The welded skid of an outdoor generator set needs a cross member to close its rear end. The skid stands on a concrete slab in salt air.

- It joins two rails, channels 100 mm wide and 210 mm high that are open outward. Their inner faces are 1,880 mm apart and their outer edges 2,080 mm. They are cut square, and their ends must be covered.
- On top, 210 mm above the ground, an angle 1,600 mm long is welded on for the house wall. Its foot reaches 60 mm in from the end face.
- A crane pulls up to 52 kN on the outer edge of either rail, 325 mm from the end, and tries to roll the rail. The next cross member is 706 mm from the end.
- We need 100 a year.

The part closes two rails, carries an angle and helps to stop the rails rolling. At 100 a year, laser-cut and folded S235 plate needs no special tool, and it welds readily to the skid. Bare, it would rust in the salt air, so the skid is painted as one once it is welded.

The 6.35 mm plate is 2,080 mm wide and 210 mm high. Its outer 100 mm on each side stay flat, as ears that cover the rail ends. Between them both long edges are folded in to 60 mm, so the upper flange ends level with the angle's foot.

Notches 8 mm wide and 18 mm high part the flanges from the ears. They reach past the bend, which takes up 14.35 mm, so the plate folds without tearing.

The notches leave 174 mm of height, the weakest section. If this end alone took the rolling moment of one lug, it would see 52,000 × 100 / (6.35 × 174² / 6) = 162 MPa, below the 235 MPa yield. The next cross member shares that load.

CAD program (build123d, mm):

```python
"""Skid end."""

from build123d import *

SKIN = 2.28  # aluminium panels, steel guards and cabinets
SHEET = 3.04
STRAP = 4.76
PLATE = 6.35
CLEAT = 7.94  # holds one diameter of an M8 thread
PAD = 12.7
BEND_RADIUS = {SKIN: 3.2, SHEET: 3.2, STRAP: 5, PLATE: 8, CLEAT: 12, PAD: 22}  # inside, as air bending leaves it
RELIEF, CORNER_GAP = 1.5, 0.5  # a relief reaches past its bend; flanges stop short of each other at a corner
CLEAR = {4: 4.5, 5: 5.5, 6: 6.6, 8: 9, 10: 11, 12: 13.5, 16: 17.5, 20: 22}
NEAR, FAR = SIDES = (-1, 1)
X, Y, Z = Vector(1, 0, 0), Vector(0, 1, 0), Vector(0, 0, 1)
WAY = {"X": X, "Y": Y, "Z": Z}
CUT = Mode.SUBTRACT
WIDTH = 2080
HALF = WIDTH / 2
SKID_H = 210
RAIL_W = 100
RAIL_GAP = WIDTH - 2 * RAIL_W
END_FLANGE = 60


def spot(axis, u, v, w):
    """A point w along an axis, and u, v on the other two in the order x, y, z."""
    return Vector(*{"X": (w, u, v), "Y": (u, w, v), "Z": (u, v, w)}[axis])


def outline(corners):
    """A sketch through corners (u, v), or (u, v, radius) where rounded."""
    with BuildSketch() as shape:
        Polygon(*[c[:2] for c in corners], align=None)
        for u, v, *radius in corners:
            if radius:
                fillet(shape.vertices().sort_by_distance((u, v, 0))[0], radius[0])
    return shape.sketch


def folded(path, t, radius=None):
    """The section of bent sheet. The path runs along one face, with the metal on its left."""
    points = [Vector(*p) for p in path]
    runs = [(b - a).normalized() for a, b in zip(points, points[1:])]
    face, back = [], []
    for p, before, after in zip(points, [runs[0], *runs], [*runs, runs[-1]]):
        q = p + Z.cross(before + after) * (t / (1 + before.dot(after)))
        turn, r = before.cross(after).Z, radius or BEND_RADIUS[t]
        radii = ((), ()) if abs(turn) < 1e-6 else ((r + t,), (r,)) if turn > 0 else ((r,), (r + t,))
        face.append((p.X, p.Y, *radii[0]))
        back.append((q.X, q.Y, *radii[1]))
    return outline(face + back[::-1])


def block(xs, ys, zs, mode=Mode.ADD, at=Location()):
    spans = [sorted(s) for s in (xs, ys, zs)]
    add(at * Solid.make_box(*[b - a for a, b in spans], Plane(origin=tuple(a for a, _ in spans))), mode=mode)


def bosses(points, way, diameter, length, mode=Mode.ADD):
    add([Solid.make_cylinder(diameter / 2, length, Plane(origin=Vector(p), z_dir=way)) for p in points], mode=mode)


def drill(points, way, diameter, reach=10):
    """Holes through all that lies within reach of each point."""
    bosses([Vector(p) - way * reach for p in points], way, diameter, 2 * reach, CUT)


def flange(start, end, out, up, t, depth, lip=0):
    """An edge flange along the outer corner from start to end. A lip turns in, or out if negative."""
    start, end = Vector(start), Vector(end)
    top = depth - t if lip < 0 else depth
    path = [(-BEND_RADIUS[t] - t - 1, 0), (0, 0), (0, top)] + ([(-lip, top)] if lip else [])
    section = Plane(origin=start, x_dir=out, z_dir=out.cross(up)) * folded(path, t)
    extrude(section, amount=(end - start).length, dir=(end - start).normalized())


def tray(axis, at, sense, us, vs, t, sides=(0, 0), ends=(0, 0), lip=0):
    """A sheet with its outer face at 'at' and flanges toward sense; sides bound u and carry the lip, ends bound v."""
    bend = BEND_RADIUS[t] + t
    u0, u1 = us[0] + bend * bool(sides[0]), us[1] - bend * bool(sides[1])
    v0, v1 = vs[0] + bend * bool(ends[0]), vs[1] - bend * bool(ends[1])
    block(*zip(spot(axis, u0, v0, at), spot(axis, u1, v1, at + sense * t)))
    for s, u, v, side, end in zip(SIDES, us, vs, sides, ends):
        if side:
            flange(spot(axis, u, v0, at), spot(axis, u, v1, at), spot(axis, s, 0, 0), WAY[axis] * sense, t, side, lip)
        if end:
            flange(spot(axis, u0, v, at), spot(axis, u1, v, at), spot(axis, 0, s, 0), WAY[axis] * sense, t, end)
    for a, u, side in zip(SIDES, us, sides):  # above a square relief both flanges run on to close the corner
        for b, v, end in zip(SIDES, vs, ends):
            if side and end:
                root, tip = at + sense * (bend + RELIEF), t + CORNER_GAP
                block(*zip(spot(axis, u, v - b * bend, root), spot(axis, u - a * t, v - b * tip, at + sense * (side - (bend + RELIEF) * bool(lip)))))
                block(*zip(spot(axis, u - a * bend, v, root), spot(axis, u - a * tip, v - b * t, at + sense * end)))


def about(middle, size):
    return middle - size / 2, middle + size / 2


holes = []

with BuildPart() as end:
    tray("Y", 0, 1, about(0, RAIL_GAP - 16), (0, SKID_H), PLATE, ends=(END_FLANGE, END_FLANGE))
    block(about(0, WIDTH), (0, PLATE), (18, SKID_H - 18))
    for s in SIDES:  # ears that close the rails
        block((s * RAIL_GAP / 2, s * HALF), (0, PLATE), (0, SKID_H))
    if holes:
        drill(holes, Y, CLEAR[12])

result = end.part
```
